Behind the slot in the robot's shell sits a laser scanner. Design the screen that hides the electronics behind it and throws no stray light back.

Datum: the robot's vertical axis and the deck's top face; x points ahead.
- Scanner: body 60 × 60 mm centred at x = 214, up to 84 high; above it a 48 mm round head, which scans between 84 and 114.
- Slot: 86 to 115 high, ending 78 degrees to each side of ahead. The scanner must see both ends.
- Supports: four M4 standoffs, tops 80 high, at (120, ±195) and (205, ±90).
- Shell's inside: radius 261 at 81 high, narrowing to 240 at 117.

About 100 m³/h of air from behind must still leave by the slot. There is no load beyond its own weight. Make 400 a year.

This is a floor with a back wall, so one laser-cut sheet with three walls bent up does it. I use 1.5 mm aluminium, painted matt black against reflections.

The floor lies on the standoffs, below the slot's lower edge, and ends at radius 257, 4 mm inside the shell. A 62 mm square opening lets the scanner's body through with 1 mm a side.

The walls reach 117 above the deck, 2 over the slot's top edge, so nobody looking down through the slot sees over them. One stands straight behind the scanner, at x = 172. The two others run outward from near (174, ±38) towards (53, ±238), just behind the sight lines to the slot's ends, so with foam over the gaps at their ends they hide the inside without cutting the view.

Each wall stops 11.5 mm short of the inner corners, so the walls don't overlap in the flat sheet: the corners turn by 31 degrees, and walls 37 mm high need 37 × tan 15.6° = 10.3 mm there. Left open, each of these gaps would show the inside over a width of 21 mm. So a strip of matt black foam, 45 × 40 mm and 3 mm thick, is glued behind it after painting, level with the walls' top.

The outer ends follow the shell, which narrows upward. Cut square, they would stand 8 mm from it at the top, along the wall, but 36 mm at the foot, and show the inside there. So they run 28 mm further at the foot and slant back over their upper 33 mm, which leaves 6 to 8 mm. The same foam closes that: a strip of 55 × 25 mm glued behind each slanting edge, from its top to just below the floor, with 12 mm of its width standing out against the shell.

All the air passes over the walls, where it still has more room than in the slot: 500 × 107 mm up to the next deck, against 680 × 29 mm.

The model, in FreeCAD:

```python
"""Scanner shroud. Black floor and back wall of the scanner's slot. z = 0 is the floor's underside, 80 above the deck."""

import FreeCAD as App
import Part
from FreeCAD import Vector
import math

CLEAR = {3: 3.4, 4: 4.5, 5: 5.5, 6: 6.6}
UP = Vector(0, 0, 1)
SCANNER_X = 214
SHROUD_T = 1.5
SHROUD_R = 257
SHROUD_H = 37
SHROUD_GAP = 11.5
SHROUD_WALL = ((174, 38), (53, 238))
SHROUD_SLANT = (28, 33)  # the outer ends run so much further at the foot, and slant back over so much height
SHROUD_FEET = [(120, 195), (205, 90), (205, -90), (120, -195)]


def prism(corners, z, height):
    """A prism on a polygon of corners (x, y), from z up."""
    points = [Vector(x, y, z) for x, y in corners]
    return Part.Face(Part.makePolygon(points + points[:1])).extrude(Vector(0, 0, height))


def bend(thickness, height):
    """The section of bent sheet, from a foot along x up to height along y; the inside radius is one thickness."""
    inner, outer = thickness, 2 * thickness
    c = math.sqrt(0.5)
    foot = [Vector(0, thickness, 0), Vector(-1, thickness, 0), Vector(-1, 0, 0), Vector(0, 0, 0)]
    top = [Vector(outer, outer, 0), Vector(outer, height, 0), Vector(inner, height, 0), Vector(inner, outer, 0)]
    outside = Part.Arc(foot[-1], Vector(outer * c, outer - outer * c, 0), top[0])
    inside = Part.Arc(top[-1], Vector(inner * c, outer - inner * c, 0), foot[0])
    edges = Part.makePolygon(foot).Edges + [outside.toShape()] + Part.makePolygon(top).Edges + [inside.toShape()]
    return Part.Face(Part.Wire(edges))


def placed(shape, origin, x_dir, z_dir):
    rotation = App.Rotation(x_dir, z_dir.cross(x_dir), z_dir, "ZXY")
    return shape.transformed(App.Placement(origin, rotation).toMatrix())


near, far = (Vector(x, y, 0) for x, y in SHROUD_WALL)
beyond, t = near + (far - near) * 1.3, SHROUD_T
reach, rise = SHROUD_SLANT
tip = far + (far - near).normalize() * reach
line = [tip, near, Vector(near.x, -near.y, 0), Vector(tip.x, -tip.y, 0)]
slant = prism([(0, SHROUD_H - rise), (-2 * reach, SHROUD_H + rise), (reach, SHROUD_H + rise)], -10, 20)  # what is cut off an outer end
floor = prism([(beyond.x, beyond.y), (near.x, near.y), (near.x, -near.y), (beyond.x, -beyond.y), (300, -300), (300, 300)], 0, t)
wall = bend(t, SHROUD_H)

# the disc's seam is turned to the side that is cut away
disc = Part.makeCylinder(SHROUD_R, t).rotated(Vector(0, 0, 0), UP, 180)
slot = Part.makeBox(62, 62, t + 2, Vector(SCANNER_X - 31, -31, -1))
slot = slot.makeFillet(3, [e for e in slot.Edges if e.BoundBox.ZLength > t])
shroud = disc.common(floor).cut(slot)

walls = []
for a, b in zip(line, line[1:]):
    way = (a - b).normalize()
    length = (a - b).Length - 2 * SHROUD_GAP
    walls.append(placed(wall.extrude(UP * length), b + way * SHROUD_GAP, UP.cross(way), way))
shroud = shroud.multiFuse(walls).removeSplitter()

for end, corner in (line[:2], line[:1:-1]):  # the outer ends follow the shell; foam closes the rest
    way = (end - corner).normalize()
    shroud = shroud.cut(placed(slant, end - way * SHROUD_GAP, way, way.cross(UP)))

for x, y in SHROUD_FEET:
    shroud = shroud.cut(Part.makeCylinder(CLEAR[4] / 2, t + 2, Vector(x, y, -1)))

result = shroud.removeSplitter()
Part.show(result)
```
